Thirty of these pins are needed a year, to serve both the folding poles and the latches of a test capsule. In a pole hinge, measured from the mid-plane, two cheeks with 4 mm holes reach from 8.9 to 12.5 mm on each side, and a fork with arms from 4.75 to 8 mm turns on the pin in plain bushes of 4 mm bore, carrying 1.43 kN; in a latch, the cheeks are also 25 mm apart outside but only 5.4 mm apart inside, and the load is about 830 N. The pin must go in from one side, stay in through the shock of opening, and come out again for service.

Bending decides the material, not shear. Each fork arm puts 715 N on the pin about 4.3 mm from the middle of its cheek. That is 3,100 N mm, or roughly 515 MPa in a 3.94 mm pin. Soft stainless would bend, so the pin is 420, hardened after turning. Double shear is only 59 MPa.

The diameter is 3.94 mm, to slide into 4 mm holes and bushes. A 7 mm head, 1.5 mm thick, stops it on one side. On the other, a groove 3.2 mm in diameter and 0.7 mm wide takes a standard DIN 6799 clip, which comes off for service.

The groove starts 25.1 mm from the head, 0.1 mm beyond the 25 mm cheeks, so the clip goes on freely. It lies outside the loaded length.

CAD program (CadQuery, mm):

```python
"""Hinge pin. Its head stands on z = 0 and its shank points down; the hinge's mid-plane is at z = -12.5."""

import cadquery as cq

EDGE = 0.3
CHEEKS_W = 25
PIN_D, PIN_HEAD, PIN_HEAD_H, PIN_GROOVE, PIN_GROOVE_W, PIN_END = 4, 7, 1.5, 3.2, 0.7, 1.6  # groove: DIN 6799 3.2
PIN_PLAY = 0.06

PIN_GRIP = CHEEKS_W + 0.1
PIN_R = (PIN_D - PIN_PLAY) / 2
PIN_SECTION = [
    (0, -PIN_GRIP - PIN_GROOVE_W - PIN_END), (PIN_R, -PIN_GRIP - PIN_GROOVE_W - PIN_END),
    (PIN_R, -PIN_GRIP - PIN_GROOVE_W), (PIN_GROOVE / 2, -PIN_GRIP - PIN_GROOVE_W),
    (PIN_GROOVE / 2, -PIN_GRIP), (PIN_R, -PIN_GRIP), (PIN_R, 0), (PIN_HEAD / 2, 0),
    (PIN_HEAD / 2, PIN_HEAD_H), (0, PIN_HEAD_H)]

result = (
    cq.Workplane("XZ")
    .polyline(PIN_SECTION)
    .close()
    .revolve(360, (0, 0, 0), (0, 1, 0))
    .faces("<Z or >Z")
    .edges()
    .chamfer(EDGE)
)
```
